This disc closes the car's side of a toy mecanum wheel and keeps seven spokes evenly spaced; it carries neither weight nor drive. Distances are from the wheel's middle plane and from its axle. The spokes are 2 mm thick and stand radially every 51.4°. Each has a shoulder at 18 mm and, beyond it, an end 2 mm long that spans radius 11 to 16.2. Roller supports come as near as 17.8 mm, and the car's fixed covers begin at 21 mm. A fixed axle sleeve, 10.9 mm in diameter, passes through the middle. The wheel turns at 410 rpm under load, indoors and dry. A car has four such discs, and 10,000 cars are built a year.

Only 3.2 mm lies between the roller supports and the car's covers. A disc of 2 mm plywood fits there, with 0.2 mm free on one side and 1 mm on the other. It is laser-cut.

Seven radial slots, 5.1 x 1.9 mm, grip the spokes' ends on all four sides. The disc is pushed on down to their shoulders, and friction keeps it there, since nothing pulls on it in use.

The eye is 12.4 mm, which leaves 0.75 mm all round the fixed sleeve. From the eye to the slots there are 4.85 mm of wood. I choose a diameter of 42 mm, so that the same 4.85 mm remains outside them and neither side splits first when the spokes are pressed in.

The part in CadQuery (millimetres):

```python
"""Inner disc. z is the axle; z = 0 is the middle of the sheet, 19 mm from the wheel's middle plane."""

import cadquery as cq

PLY = 2
HALF = PLY / 2
PRESS = 0.1  # slots are this much narrower than what is pushed into them
GAUGE = PLY  # the batch of sheet as measured: the slots that grip a sheet follow it, tabs and seats don't
SLOT = GAUGE - PRESS
ROLLERS = 7
PITCH = 360 / ROLLERS
INNER_DISC_R = 21
SPOKE_TAB = (11, 16.2)
SLEEVE_EYE = 12.4


def spoke_slots(inner, outer):
    return (
        cq.Workplane("XY")
        .polarArray((inner + outer) / 2, PITCH / 2, 360, ROLLERS)
        .rect(outer - inner, SLOT)
        .extrude(HALF, both=True)
    )


result = (
    cq.Workplane("XY")
    .circle(INNER_DISC_R)
    .circle(SLEEVE_EYE / 2)
    .extrude(HALF, both=True)
    .cut(spoke_slots(SPOKE_TAB[0] + PRESS / 2, SPOKE_TAB[1] - PRESS / 2))
)
```
